- The centre of a swinging balance bar that links the two sides of a rover's suspension.
- The bar consists of two flat plates, 3 mm thick and 12.7 mm apart. Around the pivot they are 50 mm wide, and each has a 21 mm hole on the pivot's axis, which is the datum.
- Two sealed ball bearings, 12 × 24 × 6 mm, sit on a fixed post between the plates.
- Two M4 screws clamp the plates together, 18 mm either side of the axis along the bar.
- Load: up to 1.1 kN square to the post. Swing: ±8°.
- Dusty, sometimes wet. One a year.

This is a ring that joins bearings to plates, so I turn it from 6061-T6 bar. Its length is the plates' gap, 12.7 mm, so the two M4 screws clamp the plates hard against it.

The bore is 23.99 mm, a light press on the 24 mm bearings. Together they are 12 mm long, which leaves 0.7 mm, so the screws cannot squeeze them. The plates' 21 mm holes overlap the outer rings by 1.5 mm all round and keep them from working out.

At 1.1 kN the bearings press on the bore with 1100 / (24 × 12) = 3.8 MPa, which is nothing for aluminium. The screws settle the outside diameter: with 46 mm, the 4.5 mm holes keep 3.75 mm of wall toward the bearings and 2.75 outside, and the ring still lies within the 50 mm plates. The holes are drilled in a jig after turning.

The model, in build123d:

```python
"""Bar hub."""

import math
from build123d import *

CLEAR = {3: 3.4, 4: 4.5, 5: 5.5, 6: 6.6, 8: 9.0}
EDGE = 0.4  # lead-in chamfer of turned pieces
N7 = 0.01
BAR_GAP = 12.7
BAR_BOLT = 18
UP = (0, 0, 1)
HANG = (Align.CENTER, Align.CENTER, Align.MAX)


def on(at, way=UP, x=None):
    """A place on a face: z points out of the material."""
    return Location(Plane(origin=at, x_dir=x, z_dir=way))


def spots(points, z=0, way=UP):
    return [on((x, y, z), way) for x, y in points]


def polar(r, angle, at=(0, 0)):
    return at[0] + r * math.cos(math.radians(angle)), at[1] + r * math.sin(math.radians(angle))


def bolts(count, pcd, z=0, way=UP, start=0, at=(0, 0)):
    return spots([polar(pcd / 2, start + 360 * k / count, at) for k in range(count)], z, way)


def holes(places, d, depth):
    with Locations(*places):
        Cylinder(d / 2, depth, align=HANG, mode=Mode.SUBTRACT)


def half_section(points, edge=EDGE):
    """The (radius, z) outline of a round piece, anticlockwise, with its outer corners chamfered."""
    out = []
    for before, p, after in zip(points[-1:] + points, points, points[1:] + points[:1]):
        a, b = Vector(before) - Vector(p), Vector(after) - Vector(p)
        cut = min(edge, a.length / 3, b.length / 3)
        square = cut and p[0] > 0 and abs(a.dot(b)) < 1e-6 and b.cross(a).Z > 0
        out += [Vector(p) + a.normalized() * cut, Vector(p) + b.normalized() * cut] if square else [Vector(p)]
    return Face(Wire.make_polygon([(p.X, 0, p.Y) for p in out]))


def stepped(outside, inside=(), edge=EDGE):
    """A half section from (diameter, from z, to z) steps, outside and inside, each from the bottom up."""
    wall = lambda steps: [(d / 2, z) for d, *span in steps for z in span]
    return half_section(wall(outside) + wall(inside or [(0, outside[0][1], outside[-1][2])])[::-1], edge)


with BuildPart() as hub:
    revolve(stepped([(46, 0, BAR_GAP)], [(24 - N7, 0, BAR_GAP)]), Axis.Z)
    holes(bolts(2, 2 * BAR_BOLT, BAR_GAP), CLEAR[4], BAR_GAP)

result = hub.part
```
